Four floor sensors keep a reception robot off stairs, and each needs a holder that aims it through the leg cover. We need 400 holders a year, all alike. Take the beam axis as datum, with zero where it crosses the cover's outer skin. The cover is 3 mm thick and has an 18.2 mm round hole cut along the beam. Its skin is tilted, so that its normal stands 39° from the beam. It also curves round the leg with a radius of about 112 mm, roughly across the direction of the tilt. The sensor is a plain cylinder, 12 mm in diameter and 10 mm long, looking out of its front face over a 45° cone. It must go in from behind and sit at the right depth without adjustment. Nothing may stand proud of the skin, where cleaners wipe. Behind the skin there is 25 mm of room along the beam. The sensor weighs 2 g, so loads are trivial. Indoor use.

The holder is an 18 mm tube that glues into the cover's hole, with its outer end cut off at the skin's 39°. I set the cut 0.6 mm below the skin so that a cloth doesn't catch. A cut 0.3 mm below is too little: the cut is flat and the skin is round, and 9 mm to either side of the axis the skin has fallen by 9² / (2 × 112) = 0.36 mm, so the rim would stand about 0.06 mm proud there. At 0.6 mm it lies about 0.24 mm below the skin there. One shape serves all four places, because the angle is the same.

Inside, a 12.2 mm seat takes the sensor from behind. A lip 1 mm deep stops its face 7 mm below the datum, and its back ends level with the tube. In front of the lip the bore opens slightly. Seen from the middle of the sensor, the nearest rim stands about 29° off the axis, so the 22.5° half cone passes clear.

A slanted tube with an inner lip is awkward to machine and too few are needed for a mould, so it is sintered in PA12, then filled and painted like the cover.

The model, in build123d:

```python
"""Cliff hood. Aims a cliff sensor down through the shin."""

from build123d import *

BOND = 0.1
SONAR_D = 18
CLIFF_SLANT = 39
CLIFF_D = 12
CLIFF_LONG = 10
CLIFF_SUNK = 7


def turned(*profile):
    """The section of a round piece, from (radius, z) corners; a third number rounds that corner."""
    with BuildSketch(Plane.XZ) as section:
        with BuildLine():
            Polyline([corner[:2] for corner in profile], close=True)
        make_face()
        for r, z, size in (corner for corner in profile if len(corner) == 3):
            fillet(section.vertices().sort_by_distance((r, z, 0))[0], size)
    return section.sketch


r, seat, end = SONAR_D / 2, CLIFF_D / 2 + BOND, -CLIFF_SUNK - CLIFF_LONG
with BuildPart() as hood:
    revolve(turned((seat + 0.5, end), (r - 0.5, end), (r, end + 0.5), (r, r), (seat + 0.5, r), (seat - 1, -CLIFF_SUNK), (seat, -CLIFF_SUNK), (seat, end + 0.5)), Axis.Z)
    split(bisect_by=Plane(Rot(0, CLIFF_SLANT, 0)).offset(-0.6), keep=Keep.BOTTOM)  # the round skin falls 0.36 at the sides

result = hood.part
```
